A folding arm's hinge bolt ends in the far cheek of an aluminium casting, and needs something there to screw into. Take the cheek's outer face as zero, inward positive. The cheek is 4.4 mm thick with a reamed 10 mm bore. On the nose and tail arms' castings a rib 3.3 mm high runs past the bore on each side, one 8 mm from its axis and the other 10.5 mm. The bolt comes from inside. Its 7.97 mm shank ends in a square shoulder at 1 mm, and its M5 thread goes on to 4.4 mm outside the face.

The shank's end has to be held sideways against 2 kN, since the thread shouldn't carry that. The shoulder must be able to tighten against something solid without drawing the cheeks together. The part should stay in the casting when the bolt is out, as the arm is changed in the field. Wet, with crop chemicals. Yearly need: 18,000.

The shank's end needs a bearing of its own, so the nut has a round barrel that reaches 4.2 mm into the cheek, with an 8.02 mm socket 3.2 mm deep. The shank stands in the socket with 0.05 mm of play and tightens on its floor. Side load goes from shank to barrel to cheek: 2,000 / (10 x 3.9) = 51 MPa on the casting, as the last 0.3 mm of the barrel is chamfered.

The barrel is 10.04 mm across, a light press in the reamed bore, so the nut stays put when the bolt is removed. Outside, a hexagon 12 mm across flats and 4.4 mm thick seats on the cheek, holds the M5 thread and takes a spanner, but on the nose and tail arms neither a spanner nor a socket fits yet. There the ribs leave a spanner only 1.1 mm of the hexagon to grip, and a 12 mm socket, about 17 mm across outside, needs 8.5 mm from the axis where the nearer rib leaves 8. So that rib must move out by 2 mm, to 10 mm from the axis, before those castings are made, and their designer is asked to move it; a socket then goes on with 1.5 mm to spare, as the bolt ends flush with the nut.

Behind the socket's floor a 5.2 mm relief, 1 mm deep, keeps the start of the thread clear of the bolt's shoulder. It is turned and tapped from stainless 303 bar, which cuts freely, with the flats milled; then it is passivated.

The part in build123d (millimetres):

```python
"""Pivot nut. A light press in the far cheek. The bolt's shank enters its bore and is tightened against the floor, so the M5 thread takes no shear.
Z = 0 is the cheek's outer face, as in the brief, but Z points outward: the barrel lies at negative Z."""

import math
from build123d import *

STUB_WALL = 4.2
PIN_D = 8
PIN_THREAD_D = 5
CHEEK_BORE, NUT_FLANGE_T, NUT_FLATS, NUT_SLEEVE, NUT_RELIEF = 10, 4.4, 12, (PIN_D + 0.02, 3.2), (5.2, 1)  # bores: diameter, depth
NUT_SEAT_D = CHEEK_BORE + 0.04
Z = Vector(0, 0, 1)


def tan(angle):
    return math.tan(math.radians(angle))


def peg(at, d, length, along=Z, draft=0):
    """A round boss or hole that narrows by its draft."""
    plane = Plane(at, z_dir=along)
    return Solid.make_cone(d / 2, d / 2 - length * tan(draft), length, plane) if draft else Solid.make_cylinder(d / 2, length, plane)


def outline(corners, radius=0):
    with BuildSketch() as sketch:
        area = sum(a[0] * b[1] - a[1] * b[0] for a, b in zip(corners, [*corners[1:], corners[0]]))
        Polygon(*(corners if area > 0 else corners[::-1]), align=None)
        if radius:
            fillet(sketch.vertices(), radius)
    return sketch.face()


def turned(profile):
    """A profile of (radius, z) turned about Z."""
    with BuildPart() as spun:
        with BuildSketch(Plane.XZ):
            add(outline([tuple(p) for p in profile]))
        revolve(axis=Axis.Z)
    return spun.solid()


r = NUT_SEAT_D / 2
with BuildPart() as nut:
    with BuildSketch():
        RegularPolygon(NUT_FLATS / 2, 6, major_radius=False)
    extrude(amount=NUT_FLANGE_T)
    add(turned([(0, 0), (r, 0), (r, 0.3 - STUB_WALL), (r - 0.3, -STUB_WALL), (0, -STUB_WALL)]))
    Hole(PIN_THREAD_D / 2)
    add([peg((0, 0, -STUB_WALL), *NUT_SLEEVE), peg((0, 0, NUT_SLEEVE[1] - STUB_WALL), *NUT_RELIEF)], mode=Mode.SUBTRACT)

result = nut.part
```
